- Job: connects a 3/16 inch (4.8 mm bore) vapour hose to the intake bore of a motorcycle throttle body.
- Body side: a blind hole 5.1 mm across and 8.5 mm deep in a flat-faced boss. A 3.5 mm port leads on from its floor.
- Hose side: the hose leaves at 90° to the hole's axis and should run close beside the body.
- A separate retaining ring, 4 mm long with a 5.06 mm bore, is brazed on flush with the hose end. The hose and its clip need at least 10 mm of straight length behind it.
- Sees fuel vapour, road spray, engine vibration and -40 to 120 °C.
- 100,000 a year.

Two neighbours set the outside diameter. A 5 mm tube leaves 0.05 mm a side in the 5.1 mm hole for retaining compound, which also seals, and it stretches the 4.8 mm hose slightly.

I use mild steel S235 tube with a 0.7 mm wall: it bends cold, takes the brazed ring and is zinc plated against spray. The 3.6 mm inside is no narrower than the port behind it.

The tube is cut and bent once, at a centre-line radius of 7.5 mm. That is 1.5 diameters, which keeps the hose close to the body. The bend starts at the boss's face, so the full 8.5 mm in the hole is straight.

Beyond the bend 15 mm is straight. The ring takes 4 mm of it and leaves 11 mm for hose and clip.

The model, in CadQuery:

```python
"""Nipple."""

import cadquery as cq

NIPPLE_D = 5
NIPPLE_WALL = 0.7
NIPPLE_BOSS = -38.5
NIPPLE_SEAT = -30
NIPPLE_BEND = 7.5
NIPPLE_END = 22.5
NIPPLE_X = NIPPLE_BOSS - NIPPLE_BEND

path = (
    cq.Workplane("XY")
    .moveTo(NIPPLE_SEAT, 0)
    .lineTo(NIPPLE_BOSS, 0)
    .tangentArcPoint((NIPPLE_X, NIPPLE_BEND), relative=False)
    .lineTo(NIPPLE_X, NIPPLE_END)
)

nipple = (
    cq.Workplane("YZ", origin=(NIPPLE_SEAT, 0, 0))
    .circle(NIPPLE_D / 2)
    .circle(NIPPLE_D / 2 - NIPPLE_WALL)
    .sweep(path)
)

result = nipple
```
